The side wall of a polished stainless box is only 1.2 mm thick, yet it has to carry a door. This part backs it from inside.

- Door: 4.6 kg, its middle 320 mm from the hinge pins.
- Two hinges outside the wall, 258 apart, one as far above the box's middle as the other is below, with leaves 5 thick. Each has two M4 countersunk screws, 12 long, 25 apart in height. The screw line is 11.5 back from the door opening's front plane.
- The wall is flat inside from 2.4 to 42.6 back from that plane, between two bends.
- The box's top and floor are 402.6 apart inside and can take load at their edges.
- The screws are driven from outside, with no access behind them.
- The box is welded and polished as a whole.
- One per box, 300 boxes a year.

The wall alone would give an M4 screw fewer than two threads. The door's weight, taken at its middle, makes 45 N x 320 = 14 N m, which the hinges turn into a pair of forces of 56 N, pushing one and pulling the other.

I use stainless 304 flat bar, 40 x 6, because it welds to the box and needs only sawing, drilling and tapping. The 40 width fills the 40.2 flat between the bends. A 12 mm screw passes 5 of hinge and 1.2 of wall and reaches 5.8 into the bar, so 6 mm uses its whole length.

The bar runs the full 402.6 from floor to top. Welded there, it hands the moment to their edges instead of bending the thin wall. Bending in the bar itself stays near 11 MPa at the screw holes.

Four M4 threads go through it, 116.5 and 141.5 above and below the middle. They lie 11 off the bar's centre line, where the hinges need them.

The part in OpenSCAD (millimetres):

```openscad
// Hinge plate. The origin is the bar's middle, 22.5 back from the door opening's front plane; x points toward that plane, y into the box and z up.

$fn = 96;

CART_W = 600;
BOX_T = 1.2;
BOX_STEP = CART_W / 2;
BOX_FRONT = 345;
BOX_H = 405;
DOOR_GAP = 2;
HINGE_HOLES = 25;
HINGE_SPAN = 258;
HINGE_X = BOX_FRONT + DOOR_GAP / 2;
HINGE_SCREW_ZS = [for (a = [-1, 1], b = [-1, 1]) (a * HINGE_SPAN + b * HINGE_HOLES) / 2];  // from the box's middle
HINGE_PLATE = [40, 6, BOX_H - 2 * BOX_T];  // flat bar, from bend to bend of the box's side
HINGE_PLATE_X = (BOX_STEP + BOX_FRONT) / 2;
HINGE_PLATE_OFF = HINGE_X - HINGE_HOLES / 2 - HINGE_PLATE_X;
eps = 0.01;

// A bar as high as the box, tapped for the hinges' screws.
module hinge_backing(width, thickness, length, off) {
    difference() {
        cube([width, thickness, length], center = true);
        for (z = HINGE_SCREW_ZS)
            translate([off, 0, z])
                rotate([90, 0, 0])
                    cylinder(h = thickness + 2 * eps, r = 4 / 2, center = true);  // M4
    }
}

hinge_backing(HINGE_PLATE[0], HINGE_PLATE[1], HINGE_PLATE[2], HINGE_PLATE_OFF);
```
